A dock's domed roof is in two halves with a 1.5 mm gap between them. This piece hangs under one half, seals against the other, which shuts last, and catches what still gets through. Count x from the dock's middle toward the carrying half, whose edge is at x 34.5.

Its inside is a sphere of radius 3,596.5 mm with the crest at x -73, y 0, and runs to y ±285. At x 29 the other half's inside lies 1.2 mm higher. Beams under the roof leave x 0 to 51 free, but up to x 12 a flange takes the top 3 mm. Foam closes the gap from y ±270 outward. A 3 mm heating wire will be fixed beneath. Rain, ice, -30 to 50 °C; 3,000 a year.

The seal must stay soft at -30 °C and stand weather, so it is EPDM, pressed in a mould that gives it the roof's curve. A straight extrusion would have to be forced to the dome, and couldn't have dams at its ends.

A strip 14 mm wide, from x 36 to 50, is bonded to the carrying half. At x 28 to 30 a lip, 2 mm thick, stands 3.2 mm above that roof's inside; the other half, 1.2 mm higher, presses it down by 2 mm. Beyond the lip a trough slopes away to a rim 3 mm high, and catches what passes.

The gutter is 552 mm long, and its ends lie 10.6 mm lower than its middle, so water runs outward. Between lip and roof edge, a small dam at each end, under the foam, shuts the groove: rain in the gap then leaves over the roof. The sloping underside is smooth, as a bed for the wire.

The part in build123d (millimetres):

```python
"""Roof gutter. Seals the roof seam and holds its heating wire. A dam under each seam corner shuts the groove beneath the gap, so that rain leaves it over the roof"""

import math
from build123d import *

X = Vector(1, 0, 0)
Z = Vector(0, 0, 1)
BOTH = (1, -1)
COVER_WALL = 3.5
ROOF_TOP, ROOF_R, ROOF_CREST = 640, 3600, -73  # the crest lies past the seam, so that the whole roof has draft
SEAM = 33


def outline(corners, inset=0.0):
    """A face in XY through corners (x, y) or (x, y, radius), set in by inset."""
    turning = sum(a[0] * b[1] - a[1] * b[0] for a, b in zip(corners, [*corners[1:], corners[0]]))
    corners = corners if turning > 0 else corners[::-1]
    points, arcs = [Vector(c[0], c[1]) for c in corners], []
    for k, corner in enumerate(corners):
        into, out = (points[k] - points[k - 1]).normalized(), (points[(k + 1) % len(points)] - points[k]).normalized()
        side = math.copysign(1, into.cross(out).Z)
        inward, half = Z.cross(into + out).normalized(), math.acos(max(-1, min(1, into.dot(out)))) / 2
        tip = points[k] + inward * (inset / math.cos(half))
        r = max(corner[2] - side * inset, 0.3) if len(corner) > 2 and corner[2] else 0
        arcs.append((tip - into * r * math.tan(half), tip + inward * side * r * (1 / math.cos(half) - 1), tip + out * r * math.tan(half)))
    edges = []
    for k, (start, middle, end) in enumerate(arcs):
        if (start - arcs[k - 1][2]).length > 1e-6:
            edges.append(Edge.make_line(arcs[k - 1][2], start))
        if (end - start).length > 1e-6:
            edges.append(Edge.make_three_point_arc(start, middle, end))
    return Face(Wire(edges))


GUTTER_ARC, GUTTER_DAM_ARC, GUTTER_LIP = 8.8, 0.06, 3.2  # the other half's roof presses the lip down by 2
GUTTER = [(50, 0), (49.8, 4), (37, 4), (8, 17), (8.2, 10), (10, 10), (10.3, 13), (27.5, 5.3), (28, -GUTTER_LIP), (30, -GUTTER_LIP), (30.4, 4), (35.8, 1.6), (36, 0)]  # x, depth under the roof
GUTTER_DAM = [(36, 0), (SEAM, 0), (SEAM - 0.2, -2), (30, -GUTTER_LIP), (29, 5.5), (36, 3)]


def under_roof(section, arc, middle=0.0):
    """Sweeps a section of (x, depth) along the inside of the roof, through an arc about that middle."""
    centre, r = ROOF_TOP - ROOF_R, ROOF_R - COVER_WALL
    axis = Axis((0, 0, centre), X)
    face = Plane.XZ * outline([(x, centre + math.sqrt(r**2 - (x - ROOF_CREST) ** 2) - depth) for x, depth in section])
    with BuildPart() as swept:
        revolve(face.rotate(axis, middle - arc / 2), axis, arc)
    return swept.part


with BuildPart() as gutter:
    add(under_roof(GUTTER, GUTTER_ARC))
    add([under_roof(GUTTER_DAM, GUTTER_DAM_ARC, s * (GUTTER_ARC - GUTTER_DAM_ARC) / 2) for s in BOTH])

result = gutter.part
```
